Design the plate that closes a turbomolecular pump's base from below and ties the pump to its frame. Heights count from the base's underside, angles from the outlet.

- Base: 180 mm across, bore 90 mm. Round the bore runs a recess, 96.75 mm across and 1.9 mm deep, for an O-ring of 2.5 mm cord. Eight M6 threads lie on a 120 mm circle, from 22.5°.
- Frame: flat, with eight M8 screws coming up on a 146 mm circle, from 0°.
- In the bore hangs a magnet 74 mm across. Its screw heads reach 3.8 mm below the base, a central sensor 4.9 mm. The sensor's leads rise round the magnet's edge.

A seizing rotor sends 1.2 kN m to the frame. Inside is purged vacuum, outside air. Service reaches the lower bearings through this opening. Keep it under 1 kg. We build 1,000 a year.

The plate has to seal, clear the sensor and carry a seizure. It is turned from 6061-T6 aluminium and drilled: 0.65 kg, where stainless steel would weigh 1.9.

A well 84 mm across leaves 5 mm round the magnet for the leads. Its 5 mm floor lies 1.1 mm below the sensor. Air pressure bends it to about 1.24 × 0.1 × (42/5)² = 9 MPa.

A spigot of 89.9 mm reaches 6 mm into the bore. It centres the plate, and the O-ring lies round it. The flat flange, 11 mm thick, squeezes the ring until metal meets metal. Every screw hole lies outside that seal.

The frame's screws run in M8 threads right through the flange. A seizure puts 1,200 / (8 × 0.073) = 2.1 kN sideways on each, or 2,100 / (8 × 11) = 24 MPa on the hole. The M6 heads sink into counterbores 6.5 mm deep, so the plate sits flat on the frame.

The model, in FreeCAD:

```python
"""Bottom plate. Heights count from its own underside, on the frame; the base's underside lies at PLATE_TOP."""

import math

import FreeCAD as App
import Part
from FreeCAD import Vector

BASE_D = 180
PLATE_TOP = 11
# Bolts: m, r, n, start
PLATE_BOLTS = (6, 60, 8, 22.5)
ANCHORS = (8, 73, 8, 0)
CLEARANCE = {3: 3.4, 4: 4.5, 5: 5.5, 6: 6.6}
BASE_BORE = 90
PLAY = 0.1
PLATE_FLOOR, PLATE_WELL, PLATE_SPIGOT, COUNTERBORE, HEAD_ROOM = 5, 84, 6, 11, 6.5


def polar(r, angle, z=0):
    return Vector(r * math.cos(math.radians(angle)), r * math.sin(math.radians(angle)), z)


def circle_of(bolts, z=0):
    m, r, n, start = bolts
    return [polar(r, start + 360 / n * i, z) for i in range(n)]


def turned(*corners):
    """A solid of revolution. A corner is (radius, height)."""
    points = [Vector(r, 0, z) for r, z in corners]
    profile = Part.Face(Part.makePolygon(points + points[:1]))
    return profile.revolve(Vector(0, 0, 0), Vector(0, 0, 1), 360)


top = PLATE_TOP + PLATE_SPIGOT
base_r = BASE_D / 2
spigot_r = (BASE_BORE - PLAY) / 2
well_r = PLATE_WELL / 2

plate = turned((0, 0),
               (base_r - 0.5, 0), (base_r, 0.5),
               (base_r, PLATE_TOP - 0.5), (base_r - 0.5, PLATE_TOP),
               (spigot_r, PLATE_TOP),
               (spigot_r, top - 0.5), (spigot_r - 0.5, top),
               (well_r + 1.5, top), (well_r, top - 1.5),
               (well_r, PLATE_FLOOR), (0, PLATE_FLOOR))

holes = []
for at in circle_of(PLATE_BOLTS):
    holes.append(Part.makeCylinder(COUNTERBORE / 2, HEAD_ROOM, at))
    holes.append(Part.makeCylinder(CLEARANCE[PLATE_BOLTS[0]] / 2, top, at))
for at in circle_of(ANCHORS, -1):
    holes.append(Part.makeCylinder(ANCHORS[0] / 2, top + 2, at))

result = plate.cut(holes)
Part.show(result)
```
